A belt must drive a small mitre gear inside a robot wrist at up to 6,190 rpm, and this shaft joins the two. Peak torque is 1.5 N m, reversing.

All positions run outward from the gears' common apex:

- mitre gear, bore 10, from 12 to 28 mm; M4 set screw at 23.5
- shims, 28 to 31 mm
- ball bearings 10 × 22 × 6, at 31 to 37 and 51 to 57 mm
- belt pulley, bore 10, from 64.5 to 83.5 mm; belt middle at 70.5, M4 set screw at 80

Both hubs have 3 mm keyways, a quarter turn from their set screws. Gear thrust pushes outward and must reach the outer bearing, which rests on a fixed retainer. A cover stands at 87.8 mm. Gear and inner bearing go on from the inner end, the rest from the outer. The gear end runs in grease. We build 200 a year.

Everything slides on from one end or the other, so the thickest part belongs in the middle. I put a 13 mm collar between the bearings, from 37 to 51 mm. It spaces them and carries the gear's thrust from the inner ring of one to the inner ring of the other.

The bearing seats are 10.01 mm for a light press. The rest is 9.98 mm, so that rings, gear and pulley pass freely. The shaft runs from 12 to 83.5 mm, flush with both hubs and 4.3 mm short of the cover.

With a reversing drive I don't trust set screws to carry torque. Each hub has a 3 × 3 key, in a seat 1.8 mm deep. The shorter gear key sees 1.5 / 0.005 = 300 N on 1.2 × 7 mm, about 36 MPa. The set screws only locate the hubs, on flats 0.5 mm deep that keep burrs out of the bores.

C45 is strong enough unhardened. The shaft is turned from both ends, then flats and key seats are milled.

CAD program (CadQuery, mm):

```python
"""Cross shaft."""

import cadquery as cq

PLAY = 0.04  # half of it comes off the shaft's diameter where rings and hubs slide
GRIP = 0.02  # half of it is the interference of the bearings' inner rings
KEY = 3
KEY_SEAT = 1.8
PULLEY_KEY = (16, 3.5)
GEAR_KEY = (10, 21)
INPUT_SHAFT = 10
PULLEY_FACE, PULLEY_RIM, PULLEY_HUB = 10, 1, 7
BELT_SIDE = 70.5
MITRE_BACK = 28
MITRE_SHIM = (16, 3)
SHAFT_BEARING = (10, 22, 6)
TRUNNION_TO = 57
SHAFT_END, SHAFT_COLLAR, SHAFT_FLAT = 83.5, 13, 0.5


def key_seat(shaft, key, at=0):
    """In a shaft along z, a quarter turn from the flat of the set screw."""
    plane = cq.Plane(origin=(0, shaft / 2, at + key[1]), xDir=(0, 0, 1), normal=(0, 1, 0))
    return cq.Workplane(plane).slot2D(key[0], KEY).extrude(-KEY_SEAT)


SHAFT_BEARINGS_AT = (MITRE_BACK + MITRE_SHIM[1], TRUNNION_TO - SHAFT_BEARING[2])
MITRE_SCREW_AT, PULLEY_SCREW_AT = MITRE_BACK - 4.5, (PULLEY_FACE + PULLEY_HUB) / 2 + PULLEY_RIM

r, seat, collar, start = (INPUT_SHAFT - PLAY / 2) / 2, (INPUT_SHAFT + GRIP / 2) / 2, SHAFT_COLLAR / 2, 12
long, low, high = SHAFT_BEARING[2], SHAFT_BEARINGS_AT[0] + SHAFT_BEARING[2], SHAFT_BEARINGS_AT[1]
shaft = (
    cq.Workplane("XZ")
    .polyline([(0, start), (r - 0.5, start), (r, start + 0.5), (r, low - long - 1), (seat, low - long), (seat, low), (collar, low),
               (collar, high), (seat, high), (seat, high + long), (r, high + long + 1), (r, SHAFT_END - 0.5), (r - 0.5, SHAFT_END), (0, SHAFT_END)])
    .close()
    .revolve(360, (0, 0, 0), (0, 1, 0))
)

# flats for the set screws
flats = (
    cq.Workplane("YZ", origin=(INPUT_SHAFT / 2 - SHAFT_FLAT, 0, 0))
    .pushPoints([(0, MITRE_SCREW_AT), (0, BELT_SIDE + PULLEY_SCREW_AT)])
    .rect(16, 6)
    .extrude(2)
)

result = (
    shaft.cut(flats)
    .cut(key_seat(INPUT_SHAFT, GEAR_KEY))
    .cut(key_seat(INPUT_SHAFT, PULLEY_KEY, BELT_SIDE))
)
```
